- The hinge-side upright of a water-cooled door flange on a vacuum furnace. The flange is 716 wide and 690 high round an opening of 646 x 620.
- Datum: back face, outer rim and mid-height. The back lies on the vessel's front plate. A seal-carrying ring covers the front, 45 from the back.
- Sill and head meet it at 45°. Their water channels, open to the back, are 16 wide, 12 deep and start 9 from the rim. The water must flow on through this part.
- On the rim it carries two hinges, each on four M8 screws at heights ±186 and ±214, 20 and 37 from the back.
- Also on the rim: a door switch on two M4 at heights ±10, 39 from the back, and cable clips on M6 at 110 and 280 below the middle, 31 from the back.
- Vacuum presses the door on the flange with 44 kN over 2.7 m. Overpressure pulls each hinge forward with 2.2 kN.
- No leak is allowed between water, vacuum and air.
- 60 a year.

The jamb is at once spacer, water pipe and hinge post. A solid S235 bar, 690 long and 35 x 45 in section, does all three: it is sawn to 45° at the ends, milled and tapped, then welded in.

- **Channel:** 16 x 12, milled into the back, where the front plate closes it. It leaves 9 of steel toward the rim and 10 toward the vacuum. It turns the corner at each mitre to meet the next bar's channel.
- **Strength:** the door presses with 44 000 / 2700 = 16 N/mm. On the 19 of steel beside the channel that is 0.9 MPa.
- **Hinge threads:** M8, 19 deep. The nearer row lies 20 from the back, so its threads pass the 12 deep channel with 4 of steel between. Overpressure shears each screw with 2.2 / 4 = 0.55 kN.
- **Blind holes:** all twelve end inside the 35 of width, so none opens a path into the vacuum.

The part in FreeCAD (millimetres):

```python
"""Flange hinge jamb: x runs down from mid-height, y inward from the rim, z forward from the back."""

import FreeCAD as App
import Part
from FreeCAD import Vector

TAPPED = {4: 14, 6: 14, 8: 19, 10: 24}
VESSEL_Y = 3
FLANGE, FLANGE_BAR, FLANGE_Y = (716, 690), 35, -54
FLANGE_T = VESSEL_Y - FLANGE_Y
FLANGE_FACE_T = 12  # one jointless ring carries the seal groove, so that no mitre leads water or air to it
FLANGE_BAR_T = FLANGE_T - FLANGE_FACE_T
SEAL_R = 9
WATERWAY, WATERWAY_INSET = (16, 12), 25  # for a chiller's inhibited water
HINGE_Z = 200
HINGE_SCREW_YS = (-34, -17)
HINGE_SCREW_SPAN = 28
SWITCH_SCREW_Y = -36
SWITCH_SCREWS = 20
JAMB_CLIP_Y = -28
JAMB_CLIP_DROPS = (110, 280)
SIDES = (-1, 1)


def rounded_block(w, h, radius, deep):
    """A block centred on the z axis, with its upright edges rounded."""
    block = Part.makeBox(w, h, deep, Vector(-w / 2, -h / 2, 0))
    return block.makeFillet(radius, [e for e in block.Edges if e.BoundBox.ZLength > deep / 2])


def band(w, h, radius, wide, deep):
    """A rectangular ring round an opening w x h."""
    outer = rounded_block(w + 2 * wide, h + 2 * wide, radius + wide, deep)
    return outer.cut(rounded_block(w, h, radius, deep))


def flange_bar(length, across, tapped=()):
    """A mitred bar with its rim on y = 0 and the waterway in its back, z = 0.

    tapped: (size, place along x, the furnace's y, which runs rearward and is VESSEL_Y at the bar's back).
    """
    outline = Part.makePolygon([
        Vector(-length / 2, 0, 0),
        Vector(length / 2, 0, 0),
        Vector(length / 2 - FLANGE_BAR, FLANGE_BAR, 0),
        Vector(-length / 2 + FLANGE_BAR, FLANGE_BAR, 0),
        Vector(-length / 2, 0, 0),
    ])
    bar = Part.Face(outline).extrude(Vector(0, 0, FLANGE_BAR_T))
    waterway = band(length - 2 * WATERWAY_INSET, across - 2 * WATERWAY_INSET, SEAL_R, *WATERWAY)
    bar = bar.cut(waterway.translated(Vector(0, across / 2, 0)))
    for size, along, y in tapped:
        bar = bar.cut(Part.makeCylinder(size / 2, TAPPED[size], Vector(along, 0, VESSEL_Y - y), Vector(0, 1, 0)))
    return bar


HINGE_SCREWS = [(y, side * HINGE_SCREW_SPAN / 2) for y in HINGE_SCREW_YS for side in SIDES]
HINGE_JAMB_HOLES = [(8, side * HINGE_Z + z, y) for side in SIDES for y, z in HINGE_SCREWS] + [(4, side * SWITCH_SCREWS / 2, SWITCH_SCREW_Y) for side in SIDES]
HINGE_JAMB_HOLES += [(6, drop, JAMB_CLIP_Y) for drop in JAMB_CLIP_DROPS]

result = flange_bar(*FLANGE[::-1], HINGE_JAMB_HOLES)
Part.show(result)
```
